This half of a split housing holds a linkage that turns a 7 mm push sideways. In mm: x from the left end, y back from the split plane, z from the underside.

- Matches a 42×40 front half, upper corners cut 2; depth under 11.
- Pressed 3 m6×18 dowels, 8 deep, at x/z 4/4 and 38/36; M3 screws from behind at 4/36 and 38/4.
- Tappet 4, bush 5.5×6 from below at x23.4, y6.
- Pivot bush 5.5, flange 9×0.75, at x31, z31.5; running face y5.4.
- Bronze slide, 8.7 deep: barrel x7.95–16.05, z2.5–29.5; arm to x30.55, z7.5–18.7, its front at y3.65. Guide it; stop it at both ends against 550 N.
- Crank, y0.35–4.35, hub to 5.35, long arm only to 3.35: 3.5-radius eyes at 9 and 21.2 swing 45.8° clockwise from 203° and 286°. Link on the short arm, to y7.6.
- The long arm drives a bar 16 along the front half's channel, z6–26; this half's split face closes the channel.
- Spring 5.8 at x12, y4.7, inserted from below with a 7.2 plug; 54 N at z39.
- 800 yearly.

The linkage lies in layers, so every pocket can be milled from the split face. Aluminium 6061-T6 is light and quick to mill, and hard anodising gives the bronze slide a hard wall to run on.

The slide's pocket is 22.7 mm wide and 8.8 mm deep, which leaves 0.1 mm of play before anodising and a 1.2 mm rear wall. Its floor at z = 7.5 and a ledge at z = 25.7 stop the arm after 7 mm. Corner radii of 1.6 mm let a 3 mm cutter through.

Crank and link get swept pockets with 0.3 mm around their eyes. The hub's pocket runs out into the link's, so no thin fin stands between them. The pivot bush's seat has a 0.8 mm chamfer to clear the bend under the flange.

A 7.5 mm hole in the underside admits spring and plug. The spring ends in a 6.5 mm seat in the pocket's ceiling, with 1 mm of metal above it.

The part in CadQuery (millimetres):

```python
"""Rear half. Holds the linkage, whose bronze slide is called the yoke here; its split face closes the bar's channel."""

from math import asin, atan2, cos, degrees, dist, radians, sin
import cadquery as cq

TAPPET_STROKE = 7
BAR_STROKE = 16
LOST_MOTION = 0.35  # what play and give of the linkage take off the bar's stroke at full force
FREE_STROKE = BAR_STROKE + LOST_MOTION
EDGE = 0.2
LEAD_IN = 0.3
PRESS = 0.02  # a reamed seat is this much under its m6 pin
M3_CLEAR = 3.4
LENGTH, HEIGHT, HALF = 42, 40, 10
CORNER = 2
INSET = 4
DOWELS = [(INSET, INSET), (LENGTH - INSET, HEIGHT - INSET)]
SCREWS = [(INSET, HEIGHT - INSET), (LENGTH - INSET, INSET)]
PIN_D = 3
LONG_PIN = 18
DOWEL_SEAT = LONG_PIN - HALF
HEAD_SEAT_D, HEAD_SEAT = 6, 3.2  # counterbore for ISO 4762 M3
FLOOR = 7.5  # the yoke rests here
TAPPET_X = 23.4
TAPPET_Y = 6
TAPPET_HOLE = 4.3
BUSH_D = 5.5
TAPPET_BUSH_L = 6
FLANGE_D, FLANGE_T = 9, 0.75  # of the pivot's bushes
FLANGE_RELIEF = 0.8  # this chamfer on their seats clears the bend under the flange
PIVOT = (31, 31.5)
SHORT_ARM, ARM_ANGLE = 9, 83
EYE_R = 3.5
HUB_L = 5
SHORT_ARM_T = 4
HALF_SWING = degrees(asin(TAPPET_STROKE / 2 / SHORT_ARM))
SHORT_REST = 180 + HALF_SWING
LONG_REST = SHORT_REST + ARM_ANGLE
SWING = 2 * HALF_SWING
LONG_ARM = FREE_STROKE / (cos(radians(LONG_REST)) - cos(radians(LONG_REST - SWING)))
CRANK_Y, END_PLAY = 0.35, 0.1
LINK_T = 3.2
POCKET_DEPTH, POCKET_R = 8.8, 1.6
SWEEP_GAP, FLANGE_GAP, HUB_RUN_OUT = 0.3, 0.2, 0.8
SWEEP_DEPTH = CRANK_Y + SHORT_ARM_T + SWEEP_GAP
LINK_DEPTH = TAPPET_Y + LINK_T / 2 + END_PLAY
HUB_POCKET_R = FLANGE_D / 2 + FLANGE_GAP
HUB_DEPTH = CRANK_Y + HUB_L + END_PLAY / 2 + FLANGE_T
SPRING_X, SPRING_Y = -11.4, 4.7
BARREL_W, BARREL_LOW, BARREL_HIGH, BARREL_R = 8.2, -5, 22, 0.6
YOKE_LEFT, YOKE_RIGHT = SPRING_X - BARREL_W / 2, 7.2  # its two running flanks
YOKE_ARM_H = 11.2
LEDGE = FLOOR + YOKE_ARM_H + TAPPET_STROKE  # the stop at full stroke, on both sides of the link
BAY_FLOOR = FLOOR + BARREL_LOW + BARREL_R - POCKET_R
CEILING = FLOOR + BARREL_HIGH + TAPPET_STROKE - BARREL_R + POCKET_R
SPRING_FITTED = 33.3
PLUG_L = 3.2
ACCESS_D, SPRING_SEAT_D = 7.5, 6.5  # spring and plug go in through the underside
SPRING_AXIS = (TAPPET_X + SPRING_X, SPRING_Y)
SPRING_FOOT = FLOOR + BARREL_LOW + PLUG_L
SPRING_TOP = SPRING_FOOT + SPRING_FITTED


def polar(radius, angle, about=(0, 0)):
    return about[0] + radius * cos(radians(angle)), about[1] + radius * sin(radians(angle))


DRIVE_PIN = polar(LONG_ARM, LONG_REST, PIVOT)


def across(y):
    """The upright plane at y: sketches on it are drawn in x and z, and a positive extrusion comes to the front."""
    return cq.Workplane("XZ", origin=(0, y, 0))


def rear(x=0, z=0):
    """The rear face, seen from behind: points on it are given as z, x."""
    return cq.Workplane("ZX", origin=(x, HALF, z))


def below(x, y, z=0):
    """A level plane that looks down."""
    return cq.Workplane("YX", origin=(x, y, z))


def seat(places, nominal, depth, fit=0.0):
    """A hole with a lead-in and a flat floor to stop on."""
    return places.cskHole(nominal + fit, nominal + 2 * LEAD_IN, 90, depth)


def arm(root, root_r, eye, eye_r):
    """Two rounds and the tangents between them."""
    heading = degrees(atan2(eye[1] - root[1], eye[0] - root[0]))
    flank = 90 - degrees(asin((root_r - eye_r) / dist(root, eye)))
    a, b = (polar(root_r, heading + side * flank, root) for side in (1, -1))
    c, d = (polar(eye_r, heading + side * flank, eye) for side in (-1, 1))
    return (
        across(0)
        .moveTo(*a)
        .threePointArc(polar(-root_r, heading, root), b)
        .lineTo(*c)
        .threePointArc(polar(eye_r, heading, eye), d)
        .close()
    )


def yoke_pocket():
    """The barrel's bay and the arm's. The yoke runs on the left wall and the right one, and stops on the floor and under the ledge."""
    left, right, rib = TAPPET_X + YOKE_LEFT, TAPPET_X + YOKE_RIGHT, TAPPET_X + YOKE_LEFT + BARREL_W + SWEEP_GAP
    return (
        across(0)
        .polyline([(left, BAY_FLOOR), (rib, BAY_FLOOR), (rib, FLOOR), (right, FLOOR), (right, LEDGE), (rib, LEDGE), (rib, CEILING), (left, CEILING)])
        .close()
        .extrude(-POCKET_DEPTH)
        .edges("|Y")
        .fillet(POCKET_R)
    )


def eye_sweep(radius, rest):
    """What an eye on that arm sweeps, with a gap all round."""
    eye = EYE_R + SWEEP_GAP
    start, middle = rest - SWING, rest - SWING / 2
    inner, outer = radius - eye, radius + eye
    return (
        across(0)
        .moveTo(*polar(outer, start, PIVOT))
        .threePointArc(polar(outer, middle, PIVOT), polar(outer, rest, PIVOT))
        .threePointArc(polar(eye, rest + 90, polar(radius, rest, PIVOT)), polar(inner, rest, PIVOT))
        .threePointArc(polar(inner, middle, PIVOT), polar(inner, start, PIVOT))
        .threePointArc(polar(eye, start - 90, polar(radius, start, PIVOT)), polar(outer, start, PIVOT))
        .close()
    )


def link_pocket():
    return eye_sweep(SHORT_ARM, SHORT_REST).extrude(-LINK_DEPTH)


def crank_pocket():
    """What the bell crank sweeps, with a gap all round."""
    eye = EYE_R + SWEEP_GAP
    raised = polar(SHORT_ARM, SHORT_REST - SWING, PIVOT)
    out = polar(LONG_ARM, LONG_REST - SWING, PIVOT)
    pocket = eye_sweep(LONG_ARM, LONG_REST).extrude(-SWEEP_DEPTH)
    for end in (DRIVE_PIN, raised, out):
        pocket = pocket.union(arm(PIVOT, HUB_POCKET_R, end, eye).extrude(-SWEEP_DEPTH))
    return pocket.union(across(0).polyline([PIVOT, raised, out, DRIVE_PIN]).close().extrude(-SWEEP_DEPTH))


def hub_pocket():
    """It runs out into the link's pocket, so that no fin stands between them."""
    return (
        across(0)
        .center(PIVOT[0] - HUB_RUN_OUT / 2, PIVOT[1])
        .slot2D(HUB_RUN_OUT + 2 * HUB_POCKET_R, 2 * HUB_POCKET_R)
        .extrude(-HUB_DEPTH)
    )


half = (
    cq.Workplane("XY")
    .box(LENGTH, HALF, HEIGHT, centered=False)
    .edges("|Y and >Z")
    .chamfer(CORNER)
    .faces("|Y")
    .edges()
    .chamfer(EDGE)
)

# Pockets for the yoke, the link, the crank's arms and its hub
for pocket in (yoke_pocket(), link_pocket(), crank_pocket(), hub_pocket()):
    half = half.cut(pocket)
rims = [edge for wire in half.faces("<Y").val().innerWires() for edge in wire.Edges()]
half = half.newObject(rims).chamfer(LEAD_IN)

# Press seats for the pivot's bush and the dowels
half = half.copyWorkplane(across(HUB_DEPTH)).pushPoints([PIVOT]).cskHole(BUSH_D, BUSH_D + 2 * FLANGE_RELIEF, 90, HALF)
half = half.copyWorkplane(rear(*PIVOT)).cskHole(BUSH_D, BUSH_D + 2 * EDGE, 90, HALF - HUB_DEPTH)
half = seat(half.copyWorkplane(across(0)).pushPoints(DOWELS), PIN_D, DOWEL_SEAT, -PRESS)

# Screw holes
heads = [(z, x) for x, z in SCREWS]
half = half.copyWorkplane(rear()).pushPoints(heads).cboreHole(M3_CLEAR, HEAD_SEAT_D, HEAD_SEAT, HALF)
half = half.copyWorkplane(rear()).pushPoints(heads).cskHole(HEAD_SEAT_D, HEAD_SEAT_D + 2 * EDGE, 90, HEAD_SEAT)
half = half.copyWorkplane(across(0)).pushPoints(SCREWS).cskHole(M3_CLEAR, M3_CLEAR + 2 * EDGE, 90, HALF)

# Seat of the tappet's bush
half = seat(half.copyWorkplane(below(TAPPET_X, TAPPET_Y)), BUSH_D, TAPPET_BUSH_L)
half = half.copyWorkplane(below(TAPPET_X, TAPPET_Y)).hole(TAPPET_HOLE, FLOOR + POCKET_R)

# The spring's way in, and its seat in the ceiling
half = half.copyWorkplane(below(*SPRING_AXIS)).cskHole(ACCESS_D, ACCESS_D + 2 * EDGE, 90, BAY_FLOOR + POCKET_R)
half = half.copyWorkplane(below(*SPRING_AXIS, CEILING - POCKET_R)).hole(SPRING_SEAT_D, SPRING_TOP - CEILING + POCKET_R)

result = half
```
